Each powered door of a robot has a worm gear motor whose 6 mm shaft, flattened to 5.5 mm over its last 11 mm, drives a crank through a tolerance ring that slips at 1.5 N m if the door is forced. Design the hub between shaft and ring. The ring is 6 mm long, for a 10 mm hub, and sits in an 11.5 mm bore, 7 mm deep, in the crank's underside; the crank's face lies 1.5 mm beyond the start of the shaft's flat. With four doors to a robot, 6,000 hubs are needed a year. The door stops and reverses often, so the hub must not work loose on the shaft.

At 1.5 N m the shaft's narrow flat presses hard: with a lever of about 1.1 mm the force is near 1,400 N, or roughly 100 MPa over the hub's length. That asks for steel, and 303 stainless needs no plating on the 10 mm diameter where the ring slips.

The hub is turned, then broached to a D. The bore leaves 0.03 mm all round the shaft for retaining compound, which fills the play that would otherwise hammer the flat at each reversal. Nearly 2 mm of wall remains round the bore.

Its 8.5 mm length is the 7 mm depth of the crank's seat plus the 1.5 mm gap to the start of the flat. The hub therefore carries the ring over its full 6 mm and rests along the flat. A 0.5 mm chamfer at the upper end leads it into the ring.

CAD program (CadQuery, mm):

```python
"""Clutch hub."""

import cadquery as cq

CLUTCH_D = 10
CLUTCH_L = 8.5
CLUTCH_PLAY = 0.03
POST_EDGE = 0.5
MOTOR_SHAFT = 6
SHAFT_FLAT = 5.5


def clutch_bore():
    """The motor's 6 mm D-shaft, with room for the retaining compound."""
    return (
        cq.Sketch()
        .circle(MOTOR_SHAFT / 2 + CLUTCH_PLAY)
        .push([(-SHAFT_FLAT - CLUTCH_PLAY, 0)])
        .rect(MOTOR_SHAFT, MOTOR_SHAFT, mode="s")
        .reset()
    )


hub = (
    cq.Workplane("XY")
    .circle(CLUTCH_D / 2)
    .extrude(CLUTCH_L)
    .faces(">Z")
    .edges()
    .chamfer(POST_EDGE)
    .cut(cq.Workplane("XY").placeSketch(clutch_bore()).extrude(CLUTCH_L))
)

result = hub
```
